Two rings of magnets turn above and below the flat stator of a wind turbine's generator. This part backs one ring: it carries the magnets and leads their flux from pole to pole.

- Magnets: sixteen arcs of alternating poles, from radius 53 to 94 mm, about 1,080 mm² each, glued on. Flux density: an estimated 0.75 T.
- Casing: aluminium, with a flat seat inside a 192.4 mm bore that centres the part. Eight M4 threads lie on a 98 mm circle. On one of the two casings an 85 mm collar stands up through the middle.
- The magnets run 1 mm from the stator, and any error in this part's thickness changes that gap.
- Braking torque: 65 N m on each ring.
- Stator heat leaves through this part into the casing.
- Inside a sealed housing, -20 to 40 °C outside.
- 3,000 a year, two for each turbine.

Aluminium doesn't lead flux, so the magnets need steel behind them. Half of each pole's flux runs round the ring to either neighbour. Over the magnets' 41 mm of width, a 5 mm disc then carries 0.75 T × 1,080 mm² / 2 / (41 × 5 mm²) = 2.0 T, about what mild steel bears. At 4 mm it would need 2.5 T, and the steel would saturate.

The disc is laser cut from S235 plate. Both sides are then faced, because plate as rolled is not even enough for a 1 mm air gap; flat faces also pass the heat on.

Its 192 mm rim fits the casing's bore with 0.4 mm of play and reaches 2 mm past the magnets. The 86 mm bore clears the collar by 0.5 mm all round, so one design serves both casings. Eight 4.5 mm holes inside the magnets take the M4 screws. Zinc plating protects it from rust.

The part in CadQuery (millimetres):

```python
"""Magnet disc."""

import cadquery as cq

CLEAR = {3: 3.4, 4: 4.5, 5: 5.5, 6: 6.6, 8: 9.0, 12: 13.5}  # ISO 273 medium
IRON_D, IRON_BORE, IRON_T = 192, 86, 5
IRON_PCD = 98
IRON_SCREWS = 8
IRON_M = 4


def ring(bore, d, height):
    return cq.Workplane("XY").circle(d / 2).circle(bore / 2).extrude(height)


result = (
    ring(IRON_BORE, IRON_D, IRON_T)
    .faces(">Z")
    .workplane(origin=(0, 0, IRON_T))
    .polarArray(IRON_PCD / 2, 0, 360, IRON_SCREWS)
    .hole(CLEAR[IRON_M])
)
```
